Design the link that joins a motor crank in a robot's calf to the heel of its foot, pushing and pulling with up to 970 N. Each end holds a spherical bearing with a 16 mm outer ring, and the centres are 180.5 mm apart. A round rim on the crank, 16 mm across, stands 1.3 mm off the link's flat face and keeps the link from turning over on these bearings. The 56 mm end of a neighbouring motor lies in the link's plane: measured from the heel end along the line of centres, and off it to one side, the motor's axis wanders from 88 and 15 mm through 104 and 19 mm to 144 and 23 mm as the foot moves, and the link mustn't touch it; 400 links are needed a year, for dry turf and frequent falls.

A straight bar would run through the motor, whose 28 mm radius reaches across the line of centres at every position. So the rod bows 27 mm to the far side, which leaves about 5 mm at the closest. The spherical bearings alone would let the bow turn by up to 30° about the line of centres, which costs about 2 mm of that gap; the crank's rim stops it after about 9°, which costs about 0.4 mm.

The bow turns push and pull into bending: 970 N × 27 mm = 26 N m at the middle. With 11 mm of width in that plane and 5 mm of thickness, the section gives 99 mm³, so 266 MPa, and about 290 with the direct load. That rules out 6061 and suits 7075-T6. Sideways it buckles at about 1.8 kN.

I mill it flat from plate. A groove 4.5 mm wide and 0.8 mm deep along each face takes metal from the middle, where bending hardly uses it. The eyes are 20 mm across, leaving 2 mm round each pressed-in ring. The four inner corners where the bar meets the eyes have a radius of 3.2 mm, since an end mill can't cut them sharp; one of 6 mm gets round these. Two 2.4 mm holes pass through the bar.

The model, in CadQuery:

```python
"""Long rod. Bowed toward +y to pass the neighbouring motor, which is on the -y side.

The crank's eye is at the origin and the heel's at x = 180.5, so the brief's distances from the heel end run back from there."""

import math
import cadquery as cq

SHIN = 280
CALF_X = -18
CALF_Z = (-95, -158)
CRANK = 50
CRANK_ANGLE = (-2, -14)
HEEL = (-45, 20)  # heel shaft from the ankle pitch axis
ROD_BOW, ROD_W, ROD_T = (27, 10), 11, 5
ROD_ROOT = 3.2  # radius where the bar meets the eyes, for a 6 mm end mill
ROD_HOLES, ROD_HOLE_D = ((0.6, 0.78), (0.65,)), 2.4  # as shares of the way to the heel
EYE = (6, 16, 13, 12)  # spherical eye: bore, race, ball, width


def rod_length(n):
    a = math.radians(CRANK_ANGLE[n])
    return round(math.hypot(CALF_X + CRANK * math.cos(a) - HEEL[0], CALF_Z[n] + CRANK * math.sin(a) + SHIN - HEEL[1]), 1)


n = 0

length, r = rod_length(n), EYE[1] / 2 + 2
bow_r = ((length / 2) ** 2 + ROD_BOW[n] ** 2) / (2 * ROD_BOW[n])
half_angle = math.asin(length / 2 / bow_r)


def bow(share, out=0):
    """Point at a share of the way along the bow, moved outward from its centre."""
    a = half_angle * (1 - 2 * share)
    return (length / 2 - (bow_r + out) * math.sin(a), ROD_BOW[n] - bow_r + (bow_r + out) * math.cos(a))


def bow_slot(z, start, end, width):
    """Round-ended slot outline along the bow."""
    h = width / 2
    return (
        cq.Workplane("XY", origin=(0, 0, z))
        .moveTo(*bow(start, h))
        .threePointArc(bow((start + end) / 2, h), bow(end, h))
        .tangentArcPoint(bow(end, -h), relative=False)
        .threePointArc(bow((start + end) / 2, -h), bow(start, -h))
        .tangentArcPoint(bow(start, h), relative=False)
        .close()
    )


eyes = cq.Workplane("XY").pushPoints([(0, 0), (length, 0)])

rod = (
    bow_slot(0, 0, 1, ROD_W)
    .extrude(ROD_T / 2, both=True)
    .union(eyes.circle(r).extrude(ROD_T / 2, both=True))
    .edges("|Z")
    .filter(lambda e: 0 < e.Center().x < length)
    .fillet(ROD_ROOT)
    .cut(eyes.circle(EYE[1] / 2).extrude(ROD_T, both=True))
)

for z in (ROD_T / 2, -ROD_T / 2):
    rod = rod.cut(bow_slot(z, 16 / length, 1 - 16 / length, 4.5).extrude(0.8, both=True))

rod = rod.cut(
    cq.Workplane("XY")
    .pushPoints([bow(share) for share in ROD_HOLES[n]])
    .circle(ROD_HOLE_D / 2)
    .extrude(ROD_T, both=True)
)

result = rod
```
